Inside a robot's hollow arm a bundle of cables and an air hose, 26 mm thick, must be held so that it does not rub on the casting. Design the piece that carries it at one point.

Datum: the middle between two M6 threads, 16 mm apart across the bundle's run, 11 mm deep, in a flat pad.

- The bundle runs parallel to the pad. Its axis lies about 56 mm above it, and it is gripped 42 mm ahead of the datum.
- A cable tie holds it and must not slide along.
- An earth screw sits 30 mm behind the datum and stays accessible.
- The part goes in through an opening of 94 × 94 or 124 × 68 mm, up to 174 mm from the pad, and is screwed down through it.
- The bundle may tug with 50 N in any direction.
- Yearly need: 1,600.

Screws driven from far above decide the shape: nothing may stand over them. I bend a strip into a Z. The foot takes the screws, a riser stands 20 mm ahead of them, and the tongue runs on forward, away from the screwdriver.

The strip is 3.04 mm S355, 44 mm wide, cut by laser and bent twice with an inner radius of 7.6 mm. The tongue's top lies 43.5 mm above the pad, which puts a 26 mm bundle's axis at 56.5. Under the tongue 40 mm stay free for threading the tie.

A notch 8 mm long and 4 mm deep in each edge, 42 mm ahead of the screws, keeps the tie in place. The foot ends 10 mm behind the holes, well short of the earth screw.

A tug of 50 N acts up to 70 mm from the screws. It bends the foot with 3,500 N mm, or about 74 MPa across the holes. At 74 × 44 × 44 mm overall the part passes either opening.

The model, in CadQuery:

```python
"""Cable support."""

import cadquery as cq

SHEET = 3.04
CLEARANCE = {3: 3.4, 4: 4.5, 5: 5.5, 6: 6.6, 8: 9, 10: 11, 12: 13.5, 16: 17.5, 20: 22, 24: 25}
SUPPORT_WIDE, SUPPORT_HEEL, SUPPORT_FOOT, SUPPORT_HIGH, SUPPORT_TONGUE, SUPPORT_HOLES = 44, 10, 20, 42, 44, 16
SUPPORT_BEND = 2.5  # inner radius in thicknesses
TIE_FROM_END, TIE_NOTCH = SUPPORT_TONGUE / 2, (8, 4)  # a tie lies in a notch in each edge of its strip

thick = SHEET
half = thick / 2
end = SUPPORT_FOOT + SUPPORT_TONGUE

# corners (x, z) of the bends
inner = [(SUPPORT_FOOT - half, thick), (SUPPORT_FOOT + half, SUPPORT_HIGH - half)]
outer = [(SUPPORT_FOOT + half, 0), (SUPPORT_FOOT - half, SUPPORT_HIGH + half)]


def bend_edges(corners):
    first, second = (cq.selectors.NearestToPointSelector((x, 0, z)) for x, z in corners)
    return first + second


# A bent strip, wide along y
strip = (
    cq.Workplane("XZ")
    .polyline([
        (-SUPPORT_HEEL, 0),
        outer[0],
        inner[1],
        (end, SUPPORT_HIGH - half),
        (end, SUPPORT_HIGH + half),
        outer[1],
        inner[0],
        (-SUPPORT_HEEL, thick),
    ])
    .close()
    .extrude(SUPPORT_WIDE / 2, both=True)
    .edges(bend_edges(inner)).fillet(SUPPORT_BEND * thick)
    .edges(bend_edges(outer)).fillet((SUPPORT_BEND + 1) * thick)
)

support_screws = (
    cq.Workplane("XY")
    .rarray(1, SUPPORT_HOLES, 1, 2)
    .circle(CLEARANCE[6] / 2)
    .extrude(2 * thick, both=True)
)

# A tie's two notches, near the end of the last leg
tie_notches = (
    cq.Workplane("XY", origin=(end - TIE_FROM_END, 0, SUPPORT_HIGH))
    .rarray(1, SUPPORT_WIDE, 1, 2)
    .rect(TIE_NOTCH[0], 2 * TIE_NOTCH[1])
    .extrude(thick, both=True)
)

result = strip.cut(support_screws).cut(tie_notches)
```
